- Wear-resistant guide in the strip face of a soft steel stripper, for one round punch and one pilot.
- Datum: midway between the two tools, x along the strip, y outwards. The 6 mm punch and the 5.98 mm pilot stand at x = ±37 mm, y = 0. The punch needs guiding within 0.05 mm a side.
- One is used on each side of the strip, the second turned by 180 degrees, so punch and pilot change places.
- Stripper: 28 mm thick. The tools' 10 mm shanks dip into its back and need the first 13 mm of depth.
- Free area for a pocket: x within ±54 mm, y from −32 to +42 mm. Nothing may stand proud of the strip face.
- Punching a 6 mm hole takes 7.9 kN (π × 6 × 1.2 × 350); allow 10% for stripping.
- Oil mist; 40,000 strokes or more between regrinds.
- Yearly need: 24.

Both guide holes are 6.1 mm, which gives the punch 0.05 mm a side. Because they are alike, the piece works on either side of the strip when turned round.

O1, hardened and ground, resists the rubbing that would open a hole in the soft stripper. The outline is milled first, with 0.2 mm a side to spare, and ground to 100 × 52 mm after hardening, and one block holds both holes, so their spacing of 74 mm is fixed in a single piece. Its thickness of 15 mm is all that the shanks leave of the 28 mm stripper.

Two M6 screws go in from the strip face, at x = ±37 mm and 29 mm outward of the guide holes. Their counterbores are 7 mm deep, so the 6 mm heads lie 1 mm below the face. The stripping force, about 0.8 kN, pushes the insert into its pocket and not against the screws.

The 6 mm corners stay clear of a pocket milled with 5 mm corners, so the ground flanks do the locating.

The part in FreeCAD (millimetres):

```python
"""Wing insert, strip face up. The origin is the middle of its back, 12 mm outward of the line through punch and pilot.

The Y constants are measured from the strip's centre line."""

import FreeCAD as App
import Part
from FreeCAD import Vector

PITCH = 74
WING_HOLE_Y = 56
CLEAR = {6: 6.6, 8: 9, 10: 11}
COUNTERBORE = {6: 11, 8: 14, 10: 17.5}
EDGE = 0.5
SMALL_D = 6
POINT_PLAY = 0.1
CORNER_RELIEF = 1  # a block with ground flanks has rounder corners than its seat
INSERT_T = 15
INSERT_SINK = 7
WING_INSERT = (100, 52, 5)  # length, width, radius
WING_INSERT_Y, WING_SCREW_Y = 68, 85
WING_GUIDES, WING_FIXINGS = [[(side * PITCH / 2, y - WING_INSERT_Y) for side in (-1, 1)] for y in (WING_HOLE_Y, WING_SCREW_Y)]


def relieved(length, width, radius):
    """The outline of a ground block, about its own middle."""
    return length, width, radius + CORNER_RELIEF


def holes(places, d, z=0, depth=None):
    """Holes from the face at z; through, without a depth."""
    if depth is None:
        bottom, height = -1, INSERT_T + 2
    else:
        bottom, height = z - depth, depth
    return [Part.makeCylinder(d / 2, height, Vector(x, y, bottom)) for x, y in places]


def prism(length, width, radius, height):
    block = Part.makeBox(length, width, height, Vector(-length / 2, -width / 2, 0))
    corners = [e for e in block.Edges if abs(e.CenterOfMass.z - height / 2) < 0.01]
    return block.makeFillet(radius, corners)


def rim(part):
    return [e for e in part.Edges if e.CenterOfMass.z > INSERT_T - 0.01]


wing_insert = prism(*relieved(*WING_INSERT), INSERT_T)
wing_insert = wing_insert.makeChamfer(EDGE, rim(wing_insert))
wing_insert = wing_insert.cut(holes(WING_GUIDES, SMALL_D + POINT_PLAY))
wing_insert = wing_insert.cut(holes(WING_FIXINGS, CLEAR[6]))
wing_insert = wing_insert.cut(holes(WING_FIXINGS, COUNTERBORE[6], INSERT_T, INSERT_SINK))

result = wing_insert
Part.show(result)
```
